- Holds two batteries in the equipment box of a slope mower.
- Each battery is 181 mm long, 77 mm deep, 167 mm high and weighs 6.2 kg. Height may differ by 2 mm.
- They stand end to end on the floor with a 15 mm gap, their fronts against a padded wall.
- One M6 screw runs through the gap to that wall, 95 mm above the floor, and pulls the part forward against the batteries' backs.
- Terminals take up the front 32 mm of the tops, at the corners; keep metal well away.
- Load: 3 g in any direction, so 365 N rearward on the single screw. The machine works at 40 degrees.
- It must come off with hand tools. 300 a year.

With one screw in the middle, each battery pushes on its own half of the clamp, 98 mm out: 182 N × 98 mm = 18 N m. A flat 2 mm plate, weakened by the screw's slot, would see about 350 MPa and fold. A flange along the top makes it an angle, and if that bent without twisting, the stress would drop to about 46 MPa. But the screw and the batteries push about 73 mm below the flange, so the angle twists and the lower part of the back bends much like the flat plate, at roughly 200 MPa or more. DC01 may yield from 140 MPa, so 2 mm of it would miss the 3 g load. The part is therefore made of 3 mm S235. Even without the flange the 3 g load alone gives 18 N m / (77.4 mm × (3 mm)² / 6) = 155 MPa, against a yield of 235 MPa. The screw's tension adds to that, so the part also needs a bar behind it, as worked out below.

The same flange hooks 24 mm over the battery tops and holds them down as long as the screw is tight. That leaves 21 mm to the terminal recesses. Two more flanges reach round the outer ends with 0.5 mm of play, so the batteries can't slide outward on a slope as long as the screw is tight.

The back is 90 mm high and bears on both batteries. The screw passes through an upright slot, 6.6 mm wide with 6 mm between its end centres, so the hook can settle on batteries of slightly different height. The slot also lets the hook lift, and the screw can't stop it: 365 N × 80 mm from the wall = 29 N m, and an M6 of class 8.8 yields at about 7 N m. Upward and sideways, friction on the wall's rubber pad must hold the batteries. At a coefficient of 0.5 that takes 730 N of screw tension. Tighten the screw to 1.5 N m above the drag of its lock nut, which gives about 1.5 N m / (0.2 × 6 mm) = 1250 N.

That tension bends the part too. At worst the 3 g load adds to it in full and each battery bears evenly on its half: (1250 N + 365 N) / 2 × 98 mm = 79 N m, or about 680 MPa in the 3 mm plate without its flange. So a flat bar of S355, 50 × 6 × 200 mm with a 6.6 mm hole in its middle, lies across the back under the screw's washer. Alone it sees 79 N m / (43.4 mm × (6 mm)² / 6) = 303 MPa, against a yield of 355 MPa. Beyond each end of the bar the plate alone carries the last 88.5 mm of the battery: 395 N × 44 mm = 17.4 N m, or about 129 MPa. A 10 mm bar of S235 could be narrower, but it would hit the emergency stop switch, whose body comes within 10.6 mm of the batteries' backs. Plate and bar take up 9 mm of that. The screw must be 110 mm long, as 100 mm would leave only 7.4 mm for the lock nut. The program below builds the plate alone. The bar and the longer screw have yet to go into the mower's parts list, and the clamp mustn't be used without them.

Three straight bends in laser-cut S235 need no tooling. Their inside radius is 2 mm, since a larger one would ride on the batteries' top edges, which have a 2 mm chamfer. Zinc plating guards the part and its bar against rust.

CAD program (FreeCAD, mm):

```python
"""Battery clamp. Lies on both batteries' backs, about its screw; it hooks over their tops and round their ends"""

import FreeCAD as App
import Part
from FreeCAD import Vector

SIDES = (-1, 1)  # left, right
CLEARANCE = {4: 4.5, 5: 5.5, 6: 6.6, 8: 9, 10: 11, 12: 13}  # screw holes
GAP = 0.5  # play at each battery's outer end
RAIL_Z = 275
RAIL_H = 60
RAIL_TOP = RAIL_Z + RAIL_H / 2
BOX_T = 2
BOX_FLOOR = RAIL_TOP + BOX_T
CLAMP_Z = 402
BATTERY_L = 181
BATTERY_H = 167
BATTERY_X = 98
BATTERY_SCATTER = 2
CLAMP_H, CLAMP_FLANGE = 90, 22
CLAMP_T, CLAMP_R = 3, 2  # S235; the bends' inside radius clears the 2 mm chamfer on the batteries' top edges


def both(half):
    """A half outline at x > 0 and its mirror image."""
    return [*half, *[(-p[0], *p[1:]) for p in reversed(half) if p[0]]]


def fold(length, t, r):
    """A bend from the sheet's edge, which lies along x at z = 0, towards -y."""
    points = [Vector(-length / 2, 0, 0), Vector(length / 2, 0, 0), Vector(length / 2, t, 0), Vector(-length / 2, t, 0)]
    section = Part.Face(Part.makePolygon(points + points[:1]))
    return section.revolve(Vector(0, -r, 0), Vector(1, 0, 0), 90)


def flange(length, height, t, r, corner):
    """The flat that follows a bend."""
    flat = Part.makeBox(length, height, t, Vector(-length / 2, -r - height, r))
    tip = [e for e in flat.Edges if e.CenterOfMass.y < -r - height + 0.01 and e.BoundBox.ZLength > t / 2]
    return flat.makeFillet(corner, tip)


t, r = CLAMP_T, CLAMP_R
half, top = BATTERY_X + BATTERY_L / 2 + GAP - r, BOX_FLOOR + BATTERY_H - CLAMP_Z - r

points = [Vector(x, 0, z) for x, z in both([(half, top - CLAMP_H), (half, top - 10), (half - 10, top - 10), (half - 10, top)])]
back = Part.Face(Part.makePolygon(points + points[:1])).extrude(Vector(0, t, 0))
notches = [e for e in back.Edges
           if abs(abs(e.CenterOfMass.x) - (half - 10)) < 0.01 and abs(e.CenterOfMass.z - (top - 10)) < 0.01]
back = back.makeFillet(3, notches)

bends = []
for shape in (fold(2 * half - 20, t, r), flange(2 * half - 20, CLAMP_FLANGE, t, r, 4)):
    bends.append(shape.translated(Vector(0, 0, top)))
for side in SIDES:
    place = App.Placement(Vector(side * half, 0, top - 5 - CLAMP_H / 2), App.Rotation(Vector(0, 1, 0), side * 90))
    for shape in (fold(CLAMP_H - 10, t, r), flange(CLAMP_H - 10, CLAMP_FLANGE, t, r, 4)):
        bends.append(shape.transformed(place.toMatrix()))
part = back.multiFuse(bends).removeSplitter()

# for the screw, which needs a 50 x 6 flat bar under its washer (not drawn here)
w, s = CLEARANCE[6] / 2, BATTERY_SCATTER + 1
slot = Part.Wire([
    Part.Arc(Vector(w, 0, s), Vector(0, 0, s + w), Vector(-w, 0, s)).toShape(),
    Part.LineSegment(Vector(-w, 0, s), Vector(-w, 0, -s)).toShape(),
    Part.Arc(Vector(-w, 0, -s), Vector(0, 0, -s - w), Vector(w, 0, -s)).toShape(),
    Part.LineSegment(Vector(w, 0, -s), Vector(w, 0, s)).toShape(),
])
part = part.cut(Part.Face(slot).extrude(Vector(0, t, 0)))

result = part
Part.show(result)
```
